Please design the upright that stands between a drone's float and its arm. Heights start at the floor of the float's foot socket, where the upright stands.

The foot socket has a 35.2 mm bore and an M5 cross bolt at 24 mm. Its floor has a 20 mm hole, and the foot is screwed flat onto the float's deck. The arm's socket has the same bore; its mouth is at 216 mm and its roof at 266 mm. It is open along one side, about square to its pin, so that the arm can fold away from the upright. A plastic cap with a 4 mm thick head goes between the upright's top and that roof. An 8 mm lock pin crosses the arm's socket at 226 mm, parallel to the M5 bolt. It is pulled and refitted by hand, and it must not carry the landing load.

Touchdown gives 540 N in compression. One upright may also have to take the thruster's full 200 N, sideways at its lower end. River water gets in and has to get out. 240 a year.

Both sockets have the same bore, and a smooth tube can leave by the arm socket's open side, so a plain tube fits them with only sawing and drilling. I choose 35 mm 6061-T6 tube with a 1.5 mm wall, 0.1 mm clear all round.

Compression is trivial: 540 N on 158 mm² is 3.4 MPa. The side load decides. With 200 N at the bottom and the tube held at the upper socket's mouth, 216 mm up, the bending is 43 N m; on 1,268 mm³ that is 34 MPa, well within the alloy. Pushed towards the arm socket's open side, the tube hangs on the pin at 226 mm instead: 45 N m and 36 MPa. Pushed the other way, its top leans out of the open side and only the pin, 10 mm above the mouth, holds it back: up to 4.3 kN, or 180 MPa on the hole's edges in two 1.5 mm walls, still below the alloy's yield of 240 MPa.

The length is 266 - 4 = 262 mm, so the cap touches the roof and takes the landing. The lower hole is 5.5 mm at 24 mm. The upper one, at 226 mm, is 8.5 mm for the 8 mm pin: the clearance keeps landing load off the pin and lets a hand push it in. The lower end stays open over the hole in the foot's floor, and the tube is anodised. That alone does not drain it: the float's deck shuts the hole, and water would stand about 21 mm deep, up to the cross bolt's holes. No cut in the tube helps, as the foot's socket closes round it there. So I ask the foot's designer for a groove 4 mm wide and 2 mm deep in the foot's underside, from the hole to the rim between two screws. Through it the water runs out onto the deck, and the tube's end stays plain.

The part in CadQuery (millimetres):

```python
"""Strut."""

import cadquery as cq

CLEAR = {3: 3.4, 4: 4.5, 5: 5.5, 6: 6.6, 8: 8.4}
ARM_Z = 560
CLAMP_H = 60
STRUT_D = 35
STRUT_WALL = 1.5
SOCKET_FLOOR = 20
SOCKET_PIN = 60
STRUT_CAP_T = 4
STRUT_PIN_D = 8
FLOAT_TOP = 240
FOOT_FLOOR = 4
FOOT_PIN = 28
STRUT_L = ARM_Z - CLAMP_H / 2 - SOCKET_FLOOR - STRUT_CAP_T - FLOAT_TOP - FOOT_FLOOR
STRUT_HOLES = (FOOT_PIN - FOOT_FLOOR, STRUT_L + STRUT_CAP_T + SOCKET_FLOOR - SOCKET_PIN)

STRUT_DRILLS = [(CLEAR[5], STRUT_HOLES[0]), (STRUT_PIN_D + 0.5, STRUT_HOLES[1])]

part = (
    cq.Workplane("XY")
    .circle(STRUT_D / 2)
    .circle(STRUT_D / 2 - STRUT_WALL)
    .extrude(STRUT_L)
)
for hole, z in STRUT_DRILLS:
    part = part.cut(
        cq.Workplane("YZ").center(0, z).circle(hole / 2).extrude(STRUT_D, both=True)
    )

result = part
```
